- The bar by which a walking operator steers and steadies a slope tractor.
- Bought controls and rubber grips clamp on a 22 mm round tube. At each end they need 225 mm of straight length.
- Datum: the bar's middle. A console holds it by walls at about 195 mm, and by gussets at 180 to 184 mm, to each side; it must be straight there.
- The grips point outward, rearward and slightly down. The ends may lie up to 800 mm apart.
- A 5 mm lead runs inside from each end and leaves forward, in a 10 mm grommet, within the console.
- Load: 400 N down, at worst all on one end.
- Rain, frost, gloved hands. One per tractor, 25 a year.

The controls fix the outside at 22 mm, so strength must come from wall and steel. With 400 N on one end, 173 mm outside the console's wall and 251 mm behind the bar, the bar sees 69 N m of bending and 100 N m of twist at that wall. A 2.5 mm tube wall gives a section modulus of 673 mm³, hence 103 MPa of bending and 75 MPa of shear. Together they equal 166 MPa, about half of S355's yield. The 17 mm bore still passes the lead easily.

It is one tube with two equal bends of 63°, whose common plane is tilted down by 20°. The bend radius is 45 mm, about twice the diameter, which an ordinary mandrel bender makes without flattening the tube.

The corners lie at 232 mm. Each bend starts 28 mm before its corner, at 204 mm, so the tube is still straight in the console's wall. Beyond the corner 300 mm remain, of which 272 are straight, enough for the controls. The ends come out 736 mm apart.

Two 10 mm holes for the leads go through the front wall only, 95 mm from the middle, between the supports and away from the highest stress.

The part in build123d (millimetres):

```python
"""Handlebar."""

from math import cos, radians, sin
from build123d import *

SIDES = (1, -1)
BAR_D = 22
BAR_WALL = 2.5
BAR_HALF = 232
BAR_BEND = 63
BAR_DROOP = 20
BAR_R = 45
BAR_END = 300
BAR_LEAD_X = 95


def polar(r, angle):
    return r * cos(radians(angle)), r * sin(radians(angle))


def circles(spots, d, plane=Plane.XY):
    with BuildSketch(plane) as sketch:
        with Locations(*spots):
            Circle(d / 2)
    return sketch.sketch


GRIP_WAY = Vector(cos(radians(BAR_BEND)), *polar(sin(radians(BAR_BEND)), -BAR_DROOP))
CUT = Mode.SUBTRACT

end = Vector(BAR_HALF, 0, 0) + GRIP_WAY * BAR_END
with BuildPart() as part:
    with BuildLine() as path:
        FilletPolyline((-end.X, end.Y, end.Z), (-BAR_HALF, 0, 0), (BAR_HALF, 0, 0), end, radius=BAR_R)
    with BuildSketch(Plane(end, z_dir=GRIP_WAY)):
        Circle(BAR_D / 2)
        Circle(BAR_D / 2 - BAR_WALL, mode=CUT)
    sweep(path=path.wire())
    extrude(circles([(s * BAR_LEAD_X, 0) for s in SIDES], 10, Plane.XZ), BAR_D, mode=CUT)

result = part.part
```
